The frame of a small mobile robot needs a cross member at its front and another at its rear, 60 a year, and one design should serve both. The frame is 438 mm wide over 6.35 mm closures on the member's ends, and four lengthwise members, 34.9 mm square, are welded to its inner side with their tops flush. Measured from its middle, plates on top are held by M6 screws at ±137.9 and ±201.5 mm on the centre line, a scanner hangs underneath from two M4 screws at ±14 mm, 4 mm outward of the centre line, and a robot arm at its peak torque can pull one M6 screw with about 1.2 kN.

Welding to 34.9 mm square neighbours with flush tops calls for the same section, so I saw this from mild steel box tube with a 3 mm wall. The closures take 2 × 6.35 mm of the 438, which leaves 425.3 mm.

A 3 mm wall gives an M6 thread only three turns. They would hold 1.2 kN, but wear as the screws are undone and tightened again for service. The holes are therefore made for blind rivet nuts: 9 mm for M6 and 6 mm for M4. Each has a small countersink 0.6 mm deep, so that the nut's head lies flush and the plates rest on the tube. Every tube gets the scanner's holes; at the rear they stay empty, and one drawing and one drilling jig serve both ends. The holes are drilled in a jig after welding, when the frame has stopped moving, and the frame is then powder coated.

The model, in CadQuery:

```python
"""End tube."""

import cadquery as cq

RIVET_NUT, RIVET_HEAD = {4: (6, 8.7, 4.5), 5: (7, 9.8, 5.5), 6: (9, 11.2, 6.5)}, 0.6  # hole, length as set, length of thread
DECK_T = 6.35
FRAME_W = 438
FRAME_L = 586
TUBE, TUBE_WALL, TUBE_R = 34.925, 3, 4
SIDE_TUBE_X, END_TUBE_Y = (FRAME_W - TUBE) / 2, (FRAME_L - TUBE) / 2
CAP_T = DECK_T
END_TUBE_L = FRAME_W - 2 * CAP_T
MOUNT_SQUARE = 63.6  # screws round the arm's foot
END_TUBE_SCREWS = [s * x for s in (-1, 1) for x in (SIDE_TUBE_X, SIDE_TUBE_X - MOUNT_SQUARE)]
SCANNER_PLATE_SCREWS = (-14, 14)
SCANNER_SCREW_Y = -END_TUBE_Y - 4


def nut_holes(places, m):
    """For rivet nuts whose heads lie flush in a tube's wall."""
    d = RIVET_NUT[m][0]
    return places.cskHole(d, d + 2 * RIVET_HEAD, 90, depth=TUBE_WALL)


def box_tube(l):
    bore = TUBE - 2 * TUBE_WALL
    inside = cq.Workplane().box(l, bore, bore).edges("|X").fillet(TUBE_R - TUBE_WALL)
    return cq.Workplane().box(l, TUBE, TUBE).edges("|X").fillet(TUBE_R).cut(inside)


tube = box_tube(END_TUBE_L)
tube = nut_holes(
    tube.faces(">Z").workplane(origin=(0, 0, 0)).pushPoints([(x, 0) for x in END_TUBE_SCREWS]), 6
)
# seen from beneath, y runs the other way
tube = nut_holes(
    tube.faces("<Z")
    .workplane(origin=(0, 0, 0))
    .pushPoints([(x, -(SCANNER_SCREW_Y + END_TUBE_Y)) for x in SCANNER_PLATE_SCREWS]),
    4,
)

result = tube
```
